This bearing block carries one side of a gimbal and also a hand-set pin that locks the gimbal upright. Sizes are from the gimbal's centre; heights are from the pivot axis.

1. A shelf lies 8 mm below the axis, with two M5 threads 28 mm apart, in line across the pivot.
2. The pivot is a 6 mm shoulder screw in a flanged plain bush, 8 mm outside and 10 mm long over its flange, which is 0.9 mm thick and faces the ring. The ring's flat is at 54 mm and the screw's head at 70 mm.
3. The pin is a bought M10 x 1 index plunger with a 20 mm nose. Its 5 mm pin comes out 8 mm and must enter a hole in the hub, whose surface is at 40 mm, 15 mm above the axis.
4. The ring's top is 6 mm above the axis.
5. Loads: 100 N on the pivot, 100 N across the pin's tip.
6. Outdoors; five a year.

Pivot and pin must stay 15 mm apart to suit the hub, so both go in one milled 6061-T6 block, with the bush seat reamed and the plunger's thread tapped in a jig.

The block is 10 mm thick, to hold the whole 9 mm body of the bush, and stands from 55 to 65 mm. The flange then runs 0.1 mm from the ring. Screwed in from the outer face, the plunger's nose ends at 45 mm, 5 mm short of the hub, and its pin enters the hub by 3 mm. The nose passes 4 mm above the ring.

At 32 mm high, the block leaves 4 mm above the M10 thread and 6 mm between thread and bush. It is 42 mm wide, so the two M5 clearance holes run down its full height outside both bores, with 6 mm of wall to the M10 thread. The pivot's 100 N presses the bush with 100/(6 x 10) = 1.7 MPa.

The model, in FreeCAD:

```python
"""Parking block. The left pivot block of the lower gimbal, made taller for the index plunger.

The origin is in the middle of its base, 60 mm from the gimbal's centre and 8 mm below the pivot axis; x points to the ring, z up.
"""

import FreeCAD as App
import Part
from FreeCAD import Vector

EX = Vector(1, 0, 0)
EZ = Vector(0, 0, 1)
SIDES = (-1, 1)  # right, left
CLEAR = {3: 3.4, 4: 4.5, 5: 5.5, 6: 6.6}
PIVOT_BUSH_D = 8
PIVOT_BLOCK, PIVOT_H, PIVOT_HOLES = (10, 42, 15), 8, 28
PARK_Z = 15
PARK_BLOCK_H = 32
PARK_THREAD = 10

length, width = PIVOT_BLOCK[:2]
high = PARK_BLOCK_H

block = Part.makeBox(length, width, high, Vector(-length / 2, -width / 2, 0))
upright = [e for e in block.Edges if e.BoundBox.ZLength > high / 2]
block = block.makeFillet(2, upright)

PARK_BLOCK_TOP = [Part.makeCylinder(CLEAR[5] / 2, high, Vector(0, j * PIVOT_HOLES / 2, 0), EZ) for j in SIDES]
PARK_BLOCK_SIDE = [
    Part.makeCylinder(PIVOT_BUSH_D / 2, length, Vector(-length / 2, 0, PIVOT_H), EX),
    Part.makeCylinder(PARK_THREAD / 2, length, Vector(-length / 2, 0, PIVOT_H + PARK_Z), EX),
]

result = block.cut(PARK_BLOCK_TOP + PARK_BLOCK_SIDE)
Part.show(result)
```
